- Job: the fixed cross beam that carries a pipetting robot's sliding arm. 300 a year.
- Datum: middle of the rail face.
- Posts: faces 670 mm apart, each with two M8 screws at heights ±18, entering 20 mm.
- Two 15 mm rails, 630 long, at heights ±32; M4 every 120 mm from x -300.
- Stop bumpers: M4, 10 deep, at x -318.7 and 312.7, height 18.5. Home sensor: M3 at x 290, height -10.
- Lead screw brackets hang from a surface at height -50: M4 pairs at x 272 and -328, 4 and 16 mm behind the face.
- Cable chain: two M3 at x 30, height +50, 11 and 19 behind.
- Load: 120 N up, 492 mm in front of the face. Pipette cones 278 mm below may move at most 0.3 mm fore and aft.

The load stands half a metre in front, so the beam is twisted far more than it is bent. Thickness counts most in torsion. A solid bar of 30 x 100 mm, with 60.8 N m at mid-span, turns 0.00054 rad and moves the cones 0.15 mm. At 20 mm thick it would be 0.47 mm, over the limit.

I saw it from 6061 bar and mill the rail face, since both rails need one flat plane; then it is drilled and anodised. The 100 mm height carries both rails and puts the underside where the brackets hang.

The M8 threads in the ends run in behind the bumpers' holes at the same height. I set them 17 mm behind the face, not in the middle, which leaves 3 mm of metal between the two. They are 26 mm deep for 20 mm of screw.

The model, in build123d:

```python
"""X beam, placed as in the robot: the middle of its rail face lies at (0, 620, 556), with y to the rear and z up."""

from build123d import *

CARRIAGE_L = 61.4
BUMPER_D = 10
BUMPER_OFF = 13.5
BEAM_HALF = 335
BEAM_Y = 620
BEAM_T = 30
BEAM_Z = 556
BEAM_H = 100
BEAM_TOP = BEAM_Z + BEAM_H / 2
BEAM_LOW = BEAM_Z - BEAM_H / 2
BEAM_BOLTS = [(BEAM_Y + 17, BEAM_Z + v) for v in (-18, 18)]
X_ENDS = (-305, 255)
X_RAIL_Z, X_RAIL_L, X_TRUCK = (BEAM_Z - 32, BEAM_Z + 32), 630, 22
SCREW_BACK = 10
X_DRIVE = (288, 12, -312)
X_SENSOR = (290, BEAM_Z - 10)
CHAIN_HOLES = (-4, 4)
CHAIN_Y = BEAM_Y + BEAM_T / 2
X_CHAIN = (20, 65, 60)
UP = (0, 0, 1)
DOWN = (0, 0, -1)
LEFT = (-1, 0, 0)
RIGHT = (1, 0, 0)
FRONT = (0, -1, 0)
CUT = Mode.SUBTRACT


def row(pitch, count, at=0):
    return [at + pitch * (k - (count - 1) / 2) for k in range(count)]


def on_x(x, points):
    return [(x, a, b) for a, b in points]


def on_y(y, points):
    return [(a, y, b) for a, b in points]


def on_z(z, points, at=(0, 0)):
    return [(a + at[0], b + at[1], z) for a, b in points]


def facing(point, way, x_dir=None):
    return Plane(origin=point, x_dir=x_dir, z_dir=way).location


def rail_screws(length, at, pitch=60):
    """Every second hole of a profile rail, counted from both ends."""
    holes = row(pitch, int((length - 12) // pitch) + 1, at)
    return [v for k, v in enumerate(holes) if min(k, len(holes) - 1 - k) % 2 == 0]


def bumpers(ends, offset):
    return [end + offset + s * (CARRIAGE_L + BUMPER_D) / 2 for end, s in zip(ends, (-1, 1))]


def block(x0, x1, y0, y1, z0, z1, mode=Mode.ADD):
    with Locations(((x0 + x1) / 2, (y0 + y1) / 2, (z0 + z1) / 2)):
        Box(abs(x1 - x0), abs(y1 - y0), abs(z1 - z0), mode=mode)


def drill(points, out, d, depth, mode=CUT):
    with Locations(*[facing(p, out) for p in points]):
        Cylinder(d / 2, depth, align=(Align.CENTER, Align.CENTER, Align.MAX), mode=mode)


X_RAIL_SCREWS = [(x, z) for z in X_RAIL_Z for x in rail_screws(X_RAIL_L, 0)]
X_BUMPERS = [(x, X_RAIL_Z[1] - BUMPER_OFF) for x in bumpers(X_ENDS, X_TRUCK)]
BRACKET_HOLES = [(-6, 16), (6, 16)]  # across the screw, so that a key passes it, and along it from the motor's face


def bracket_screws(drive, line):
    """Along and across a beam's underside: the screws of its motor and tail brackets."""
    return [(end - w, line + u) for end in drive[::2] for u, w in BRACKET_HOLES]


with BuildPart() as p:
    block(-BEAM_HALF, BEAM_HALF, BEAM_Y, BEAM_Y + BEAM_T, BEAM_LOW, BEAM_TOP)
    drill(on_y(BEAM_Y, X_RAIL_SCREWS + X_BUMPERS), FRONT, 4, 10)
    drill(on_y(BEAM_Y, [X_SENSOR]), FRONT, 3, 8)
    drill(on_x(BEAM_HALF, BEAM_BOLTS), RIGHT, 8, 26)
    drill(on_x(-BEAM_HALF, BEAM_BOLTS), LEFT, 8, 26)
    drill(on_z(BEAM_LOW, bracket_screws(X_DRIVE, BEAM_Y + SCREW_BACK)), DOWN, 4, 10)
    drill([(X_CHAIN[0] + 10, CHAIN_Y + v, BEAM_TOP) for v in CHAIN_HOLES], UP, 3, 9)

result = p.part
```
